This plate closes the inboard side of a rover's wheel hub motor and turns with it; 200 are needed a year. Distances run along the axle from the tyre's middle, outboard positive. The hub shell meets it at −11 mm with a 176 mm register bore, and has six M4 screws and the tips of six M6 wheel bolts alternating on a 202 mm circle. A 25 × 47 × 12 mm bearing sits from −23 to −11 mm, and a 30 × 40 × 5 mm lip seal starts at −44 mm. A brake disc, 48 mm in bore with flats 45 mm apart, lies from −44 to −35 mm and passes 25 N m. A 60 mm face seal rubs on a fixed shroud at −30.7 mm; the shroud's hole is 54 mm. Windings of 152 mm diameter begin at −9 mm. The tyre carries 392 N, shared with a second bearing at +22 mm. Water and grit reach the inboard side.

With bearing middles at −17 and +22 mm, this plate takes 392 × 22 / 39 = 221 N of the weight. In turns and on side slopes the tyre is also pushed sideways at the ground, 197 mm from the axle. At a grip of 0.8 that is 314 N, which adds up to 314 × 197 / 39 = 1,586 N, so 1,807 N in all. On a seat of 47 × 12 mm this gives 3.2 MPa. That is light, so 6061 serves, and its concentric seats suit turning. It is left bare, as 6061 resists corrosion well.

The disc is 216 mm across and 6 mm thick, with a 2 mm recess between 76 and 166 mm diameter that saves about 90 g. Its face at −11 mm stays 2 mm clear of the windings. A short ring, 175.94 mm across, centres it in the shell, so both bearings line up.

Inboard, the hub steps down from 60 mm for the face seal to a 48 mm nose, which leaves 3 mm all round in the shroud's hole. Two flats on the nose drive the brake disc. The nose's mouth holds the lip seal, and a shoulder behind it stops the bearing. The M4 holes are threaded; the M6 bolt tips pass through 6.6 mm holes.

Left dry, the joint with the shell would let water creep from the bolt holes to the windings, as the short ring has 0.03 mm of play all round in its bore. So the face at −11 mm gets an unbroken bead of anaerobic flange sealant, of a grade for aluminium, before the shell is screwed to it. The bead runs between ring and holes, where some 9 mm of flat face is free. This sealant lets the faces close metal to metal, so the bearings keep their distance. A hub that has been opened needs cleaned faces and a fresh bead.

The model, in build123d:

```python
"""Hub plate."""

import math
from build123d import *

CLEAR = {3: 3.4, 4: 4.5, 5: 5.5, 6: 6.6, 8: 9}


def circle_of(d, count, start=0):
    return [(d / 2 * math.cos(a), d / 2 * math.sin(a)) for a in (math.radians(start + 360 * k / count) for k in range(count))]


HUB_SCREWS = circle_of(202, 6, 90)
WHEEL_BOLTS = circle_of(202, 6)
INNER_BEARING_AT = -23
NOSE_AT = -44
PLATE_RECESS = (38, 83, -17, -15)  # radii and heights
WHEEL_SEAT_R = 46.98 / 2
UNDER = (Align.CENTER, Align.CENTER, Align.MAX)
CUT = Mode.SUBTRACT


def outline(points):
    """A face through corners (x, y), or (x, y, radius) where they are rounded."""
    ends = []
    for k, point in enumerate(points):
        here = Vector(point[:2])
        if len(point) == 2:
            ends.append((here, None, here))
            continue
        back, on = ((Vector(points[(k + i) % len(points)][:2]) - here).normalized() for i in (-1, 1))
        half, r = math.radians(back.get_angle(on)) / 2, point[2]
        ends.append((here + back * (r / math.tan(half)), here + (back + on).normalized() * (r / math.sin(half) - r), here + on * (r / math.tan(half))))
    edges = []
    for (start, middle, end), (following, _, _) in zip(ends, ends[1:] + ends[:1]):
        if middle is not None:
            edges.append(Edge.make_three_point_arc(start, middle, end))
        if (following - end).length > 1e-6:
            edges.append(Edge.make_line(end, following))
    face = Face(Wire(edges))
    return face if face.normal_at().Z > 0 else outline(points[::-1])


def level(z, down=False):
    """A level plane, seen from above or (with the same Y) from below."""
    return Plane((0, 0, z), (-1, 0, 0), (0, 0, -1)) if down else Plane.XY.offset(z)


def ring(bore, outside, z0, z1, mode=Mode.ADD):
    with BuildSketch(level(z0)) as section:
        Circle(outside / 2)
        if bore:
            Circle(bore / 2, mode=CUT)
    extrude(section.sketch, z1 - z0, mode=mode)


def block(xs, ys, zs, mode=Mode.ADD):
    with Locations((xs[0], ys[0], zs[0])):
        Box(xs[1] - xs[0], ys[1] - ys[0], zs[1] - zs[0], align=Align.MIN, mode=mode)


def holes(plane, spots, d, depth):
    with Locations(*[plane.location * Pos(*spot) for spot in spots]):
        Cylinder(d / 2, depth, align=UNDER, mode=CUT)


z = INNER_BEARING_AT
with BuildPart() as plate:
    with BuildSketch(Plane.XZ):
        add(outline([(20.5, NOSE_AT), (23.5, NOSE_AT), (24, NOSE_AT + 0.5), (24, z - 6), (29.5, z - 6), (30, z - 5.5), (30, -17, 2), (108, -17), (108, -11), (87.97, -11), (87.97, -8.5), (87.5, -8),
                     (84, -8), (84, -11), (24, -11), (WHEEL_SEAT_R, -11.5), (WHEEL_SEAT_R, z), (18, z), (18, NOSE_AT + 5), (20, NOSE_AT + 5), (20, NOSE_AT + 0.5)]))
    revolve(axis=Axis.Z)
    for xs in ((-26, -22.5), (22.5, 26)):  # two flats drive the brake's disc
        block(xs, (-15, 15), (NOSE_AT, NOSE_AT + 10), CUT)
    ring(2 * PLATE_RECESS[0], 2 * PLATE_RECESS[1], *PLATE_RECESS[2:], CUT)
    holes(level(-11), HUB_SCREWS, 4, 6)
    holes(level(-11), WHEEL_BOLTS, CLEAR[6], 6)  # they let water in, so a bead of flange sealant runs inside them on this face

result = plate.part
```
